When the knees of an adjustable bed rise, two of these guide the lower-leg section, each joining a pin on the frame to a pin on that section, 350 mm apart. Both pins are 10 mm and run in forks 11 mm wide, whose plates overlap the piece up to 45 mm from the pin. Each end carries a pressed-in flanged bush, 10 x 12 x 7 mm overall with a flange 18 mm across and 1 mm thick, and a 2 mm washer goes beside it. The piece is pushed with up to 1.2 kN and swings about 55 degrees, a few times a day, indoors and without grease. Yearly need: 40,000.

One piece of tube can make the whole link, with no welding. S235 tube of 22 x 3 mm is cut, and its ends are pressed flat to two walls, 6 mm thick. That is the bush's length behind its flange. With flange and washer the end takes up 9 mm of the 11 mm fork and floats by 2 mm.

The flats reach 54 mm inward from each pin, so the round part stays clear of the fork plates. Even if the whole link were as thin as its ends, it would buckle only at about 9 kN.

The 12 mm bush seats are pierced and reamed, centred 18 mm from the end, which leaves 12 mm of metal beyond the hole. A 1 mm chamfer on the flange side clears the bush's inner corner. A 4 mm hole through the middle vents the closed hollow during coating.

The model, in FreeCAD:

```python
"""Calf link. Along x from the pin on the frame; both ends are pressed flat."""

import math
import FreeCAD as App
import Part
from FreeCAD import Vector

VENT = 4
BUSHED_T = 6
BUSH_D = 12
BUSH_FLANGE = 1
LINK_D, LINK_WALL, LINK_L, LINK_END, LINK_FLAT = 22, BUSHED_T / 2, 350, 18, 72

middle, wide, swage = LINK_L / 2, math.pi * (LINK_D - LINK_WALL) / 2 + LINK_WALL, 1.2 * LINK_D
flat = LINK_FLAT - LINK_END


def slot(x, length, diameter):
    """A slot across the link at x, its length along y."""
    r = diameter / 2
    y = length / 2 - r
    p1, p2 = Vector(x, -y, r), Vector(x, y, r)
    p3, p4 = Vector(x, y, -r), Vector(x, -y, -r)
    return Part.Wire([
        Part.LineSegment(p1, p2).toShape(),
        Part.Arc(p2, Vector(x, y + r, 0), p3).toShape(),
        Part.LineSegment(p3, p4).toShape(),
        Part.Arc(p4, Vector(x, -y - r, 0), p1).toShape(),
    ])


def opposite(shape):
    """The same shape at the other end of the link."""
    return shape.mirror(Vector(middle, 0, 0), Vector(1, 0, 0))


def tube(inset):
    """The swages and the round tube between them, drawn in by inset."""
    mouth = slot(flat + swage, LINK_D - 2 * inset + 0.02, LINK_D - 2 * inset)
    cone = Part.makeLoft(
        [slot(flat, wide - 2 * inset, 2 * (LINK_WALL - inset)), mouth], True
    )
    barrel = Part.Face(mouth).extrude(Vector(2 * (middle - flat - swage), 0, 0))
    return barrel.multiFuse([cone, opposite(cone)])


end = Part.Face(slot(flat, wide, 2 * LINK_WALL)).extrude(Vector(-LINK_FLAT, 0, 0))
end = end.cut(Part.makeCylinder(BUSH_D / 2, 4 * LINK_WALL, Vector(0, 0, -2 * LINK_WALL)))
end = end.cut(
    Part.makeCone(
        BUSH_D / 2,
        BUSH_D / 2 + BUSH_FLANGE,
        BUSH_FLANGE,
        Vector(0, 0, LINK_WALL - BUSH_FLANGE),
    )
)

link = tube(0).multiFuse([end, opposite(end)])
link = link.cut(tube(LINK_WALL - 0.05))
link = link.cut(Part.makeCylinder(VENT / 2, 2 * LINK_D, Vector(middle, 0, -LINK_D)))

result = link
Part.show(result)
```
